A drone's rotor arm is rolled by a small servo. To take part of the bending off the servo's shaft, the arm's root also has to run in a ball bearing just outboard of its hub. Your part carries the arm in that bearing.

Measure z outward from the hub's end face. The hub is nylon, 6 mm in diameter, with a reamed 3.0 mm hole 5.6 mm deep. The bearing is 5 × 8 × 2.5 mm and occupies z = 0 to 2.5; its inner ring is 6 mm outside, and nothing else may rub. An M1.6 × 12 cap screw, head 3.0 × 1.6 mm, comes in from outside and holds the arm on the servo. The servo's thread starts at z = −6.4 and is 5.5 mm deep.

The bearing pushes sideways with up to 2 N. It must go together by hand, from outside, after arm and bearing are in place. Indoor use; ten a year.

The part goes in last, by hand, so nothing on it can be a press fit. The screw that holds the arm is to do the clamping instead.

I turn it from 7075-T6 aluminium, with spigot, bearing seat and bore in one chucking so that they run true. The spigot is 2.98 mm in the 3.0 mm hole and 4.15 mm long, which stops it short of the hole's floor. The seat is 4.98 mm in the 5 mm bearing. A 5.8 mm rim, 0.5 mm thick, traps the inner ring against the hub and stays inside that ring's 6 mm, clear of the outer one. The bearing may be up to 0.12 mm narrower than its 2.5 mm; with a seat 2.5 mm long the shoulder would then meet the hub first and leave the ring that much loose. So the shoulder is set back 0.15 mm toward the rim, for a seat of at most 2.35 mm; the rim then grips even a 2.38 mm ring.

The screw passes through a 1.7 mm bore. Its head sinks into a recess 3.3 mm wide and 1.8 mm deep, which brings 4.4 mm of thread into the servo; with the head on the rim it would be 2.6 mm. The wall round the recess is still 0.84 mm, ample for 2 N.

CAD program (build123d, mm):

```python
"""Journal. Carries the arm in the ball bearing outboard of its hub. z = 0 is the end face of the arm's hub.
Spigot and seat slide in by hand; the seat is shorter than the bearing, so that the arm's screw clamps the inner ring between rim and hub."""

from build123d import *

RING_BEARING = (5, 8, 2.5, 9.2)  # MF85ZZ
LEAD_IN = 0.3
JOURNAL_SPIGOT_D, JOURNAL_SPIGOT, JOURNAL_RIM_D, JOURNAL_RIM = 3, 4, 5.8, 0.5
JOURNAL_BORE, JOURNAL_RECESS_D, JOURNAL_RECESS, JOURNAL_PLAY = 1.7, 3.3, 1.8, 0.02
JOURNAL_SETBACK = 0.15  # of the shoulder from the hub, as the bearing may be 0.12 under its width
UP = (Align.CENTER, Align.CENTER, Align.MIN)


def rod(d, z0, z1, on=Plane.XY, mode=Mode.ADD):
    """A cylinder along the normal of a plane."""
    with Locations(on.offset(z0)):
        Cylinder(d / 2, z1 - z0, align=UP, mode=mode)


def bore(d, z0, z1, on=Plane.XY):
    rod(d, z0, z1, on, Mode.SUBTRACT)


def section(*points):
    """The half section (radius, z) of a round part."""
    with BuildSketch(Plane.XZ) as half:
        Polygon(*points, align=None)
    return half.sketch


JOURNAL_TOP = RING_BEARING[2] + JOURNAL_RIM

spigot, seat = (JOURNAL_SPIGOT_D - JOURNAL_PLAY) / 2, (RING_BEARING[0] - JOURNAL_PLAY) / 2
with BuildPart() as journal:
    revolve(section((0, -JOURNAL_SPIGOT), (spigot - LEAD_IN, -JOURNAL_SPIGOT), (spigot, LEAD_IN - JOURNAL_SPIGOT), (spigot, JOURNAL_SETBACK),
                    (seat - LEAD_IN, JOURNAL_SETBACK), (seat, JOURNAL_SETBACK + LEAD_IN), (seat, RING_BEARING[2]), (JOURNAL_RIM_D / 2, RING_BEARING[2]),
                    (JOURNAL_RIM_D / 2, JOURNAL_TOP), (0, JOURNAL_TOP)))
    bore(JOURNAL_BORE, -JOURNAL_SPIGOT, JOURNAL_TOP)
    bore(JOURNAL_RECESS_D, JOURNAL_TOP - JOURNAL_RECESS, JOURNAL_TOP)

result = journal.part
```
